- Covers the front, the rounded chin and the top of a solder-wire feeder. Needed: 300 a year.
- Datum: the feed motor's axis at the left plate's outer face; x right, y rear, z up.
- Side plates: x 0 to 6 and 56 to 62. Front edges at y -18.8, top edges at z 58.8, lower edges at z -18.8, lower front corner of 14.5 mm radius.
- M3 threads at x 3 and 59: in the front edges at z 16.5, in the top edges at y 22.
- A lower pan begins at y 2. A back sheet ends the housing at y 57, below the top.
- A thumbwheel, 38 mm across, turns on the datum axis at x 38 to 54. A finger must reach it from the front.
- A fixed reel arm rises through the top at x 16 to 37.5, y 45.8 to 55.8. At its root, z 58.8, fillets of 1.6 mm radius widen it to x 14.5 to 39. The cover must come off with it in place.

Since the reel arm stays put, its slot is open to the rear edge, and the cover slides off forwards. The slot runs from x 14 to 39.5: 2 mm clear of the arm at each side, but only about 0.5 mm clear of the fillets at its root.

The piece is one strip of 1.2 mm DC01, 62 mm wide. It is lasered, rolled round the chin to 14 mm inside, folded at the top, tumbled and powder coated. The chin's roll follows the side plates' corners and leaves no sharp corner where the wheel is worked.

The wheel's window is 18 mm wide, 1 mm clear at each side. It starts at z 6 and wraps round the chin, so a fingertip can push the wheel along. The wheel stays 1 mm behind the front face, safe from knocks.

Four 3.6 mm holes take the screws. Some 0.07 mm of powder on their walls leaves about 3.46 mm, so M3 screws in fixed threads have about 0.23 mm of play each way for the folding and the side plates' spacing. Holes of 3.2 mm would shrink to about 3.06 mm and leave under 0.1 mm of play in all, less than those need. The chin stops 0.3 mm short of the pan. The front also has two small slots at the left.

CAD program (CadQuery, mm):

```python
"""Feeder cover."""

import cadquery as cq

SHEET = 1.2
FEEDER_W = 62
FEEDER_PLATE_T = 6
FEEDER_FRONT = -20
FEEDER_REAR = 57
FEEDER_TOP = 60
FEEDER_CHIN = -20
FEEDER_STEP = (2, -47)
FEEDER_CURL = 14
FEEDER_FRONT_SCREW = 16.5
FEEDER_TOP_SCREW = 22
WHEEL_X = (38, 54)
ARM_Y = 50.8


def block(x0, x1, y0, y1, z0, z1):
    return cq.Workplane(origin=(x0, y0, z0)).box(x1 - x0, y1 - y0, z1 - z0, centered=False)


sides = (FEEDER_PLATE_T / 2, FEEDER_W - FEEDER_PLATE_T / 2)
lip = FEEDER_STEP[0] - 0.3
bend = 2 * SHEET  # outer radius of the top bend
curl = FEEDER_CURL + SHEET  # outer radius of the chin

cover = (
    cq.Workplane("YZ")
    .moveTo(FEEDER_REAR, FEEDER_TOP)
    .lineTo(FEEDER_FRONT + bend, FEEDER_TOP)
    .tangentArcPoint((FEEDER_FRONT, FEEDER_TOP - bend), relative=False)
    .lineTo(FEEDER_FRONT, FEEDER_CHIN + curl)
    .tangentArcPoint((FEEDER_FRONT + curl, FEEDER_CHIN), relative=False)
    .lineTo(lip, FEEDER_CHIN)
    .lineTo(lip, FEEDER_CHIN + SHEET)
    .lineTo(FEEDER_FRONT + curl, FEEDER_CHIN + SHEET)
    .tangentArcPoint((FEEDER_FRONT + SHEET, FEEDER_CHIN + curl), relative=False)
    .lineTo(FEEDER_FRONT + SHEET, FEEDER_TOP - bend)
    .tangentArcPoint((FEEDER_FRONT + bend, FEEDER_TOP - SHEET), relative=False)
    .lineTo(FEEDER_REAR, FEEDER_TOP - SHEET)
    .close()
    .extrude(FEEDER_W)
)
cover = cover.cut(block(WHEEL_X[0] - 1, WHEEL_X[1] + 1, FEEDER_FRONT - 1, 5, FEEDER_CHIN - 1, 6))
cover = cover.cut(block(14, 39.5, ARM_Y - 5.5, FEEDER_REAR + 1, FEEDER_TOP - 2, FEEDER_TOP + 1))

# Laser-cut holes.
front = cq.Workplane("XZ", origin=(0, FEEDER_FRONT, 0))
window = cq.Sketch().push([(11, 30)]).rect(8, 24).reset().vertices().fillet(3)
cover = cover.cut(front.placeSketch(window).extrude(-SHEET))
cover = cover.cut(
    front.pushPoints([(x, FEEDER_FRONT_SCREW) for x in sides]).circle(3.6 / 2).extrude(-SHEET)
)  # M3, with play left under the powder
cover = cover.cut(front.pushPoints([(16, 6)]).slot2D(15, 7, 90).extrude(-SHEET))
cover = cover.cut(
    cq.Workplane(origin=(0, 0, FEEDER_TOP))
    .pushPoints([(x, FEEDER_TOP_SCREW) for x in sides])
    .circle(3.6 / 2)
    .extrude(-SHEET)
)

result = cover
```
